A mower's electronics sit in a lower tub closed by a cover, and the joint has to keep out hose jets (IP56). This piece fills that joint.

- The tub's tongue follows this outline, in mm, nose at −x, mirrored about y = 0, with corner radii: (−394,36) R20, (−362,70) R12, (−316,71) R100, (−258,86) R150, (−190,120) R110, (112,120) R25.
- The tongue lies inside that line. It is 3 wide at its root and 2.4 at its tip.
- The cover's channel is centred on the tongue: 3.6 wide at its roof, 3.8 at the tongue's tip.
- Closed, tip and roof are 2.5 apart.
- Fourteen plastic-thread screws close the joint.
- The piece must stay in the cover's channel while the cover is lowered onto the tub, and survive reopening.
- 20,000 a year.

Fourteen screws in plastic can't squeeze solid rubber round so long a joint, so the seal is closed-cell EPDM foam. I expect about 30 N a screw, to be confirmed on first parts.

Free height is 3.7 mm. Closed to 2.5 mm it is squeezed by 32 %, which leaves room for an uneven rim and for the foam's set.

The section is 4.4 mm wide, 0.3 to 0.4 mm a side more than the channel. That grip holds it in the cover without glue, so it can be replaced.

It is foamed in a closed mould as an endless ring in the joint's own shape. A cut strip would have a butt end, and that is where a jet would find its way in.

The part in OpenSCAD (millimetres):

```openscad
// Chassis seal. Closed-cell EPDM foam, drawn free. It is wider than the cover's channel, and stays in it; the tongue squeezes it by a third, with about 30 N a screw.

$fn = 360;

WALL = 3;
TONGUE_Z = 141;
SIDE_Y = 120;
BACK_X = 112;
TUB_PLAN = [[-394, 36, 20], [-362, 70, 12], [-316, 71, 100], [-258, 86, 150], [-190, SIDE_Y, 110], [BACK_X, SIDE_Y, 25]];  // x, y, corner radius
// the foam seal of the cover: free, fitted, and how far it is wider than the tongue a side
SEAL_T = 3.7;
SEAL_FIT = 2.5;
SEAL_GRIP = 0.7;

low = TONGUE_Z - (SEAL_T - SEAL_FIT) / 2;

// A closed outline, anticlockwise, from the points of one side.
function whole(half) = concat(
    [for (p = half) [p[0], -p[1], p[2]]],
    [for (i = [len(half) - 1 : -1 : 0]) half[i]]
);

function direction(from, to) =
    let (d = [to[0] - from[0], to[1] - from[1]]) d / norm(d);

// The points of the arc that rounds the corner at here.
function rounded(before, here, after) =
    let (
        a = direction(before, here),
        b = direction(here, after),
        r = here[2],
        turn = atan2(cross(a, b), a * b),
        side = sign(turn),
        reach = r * tan(abs(turn) / 2),
        centre = [here[0], here[1]] - a * reach + side * r * [-a[1], a[0]],
        heading = atan2(a[1], a[0]),
        steps = max(2, ceil(abs(turn) * $fn / 360))
    )
    [for (i = [0 : steps])
        let (h = heading + turn * i / steps)
        centre + side * r * [sin(h), -cos(h)]];

// An anticlockwise polygon of (x, y, corner radius), moved inward by inset.
module outline(points, inset = 0) {
    n = len(points);
    offset(delta = -inset)
        polygon([for (i = [0 : n - 1])
            each rounded(points[(i + n - 1) % n], points[i], points[(i + 1) % n])]);
}

module seal() {
    plan = whole(TUB_PLAN);
    translate([0, 0, low])
        linear_extrude(height = SEAL_T)
            difference() {
                outline(plan, -SEAL_GRIP);
                outline(plan, WALL + SEAL_GRIP);
            }
}

seal();
```
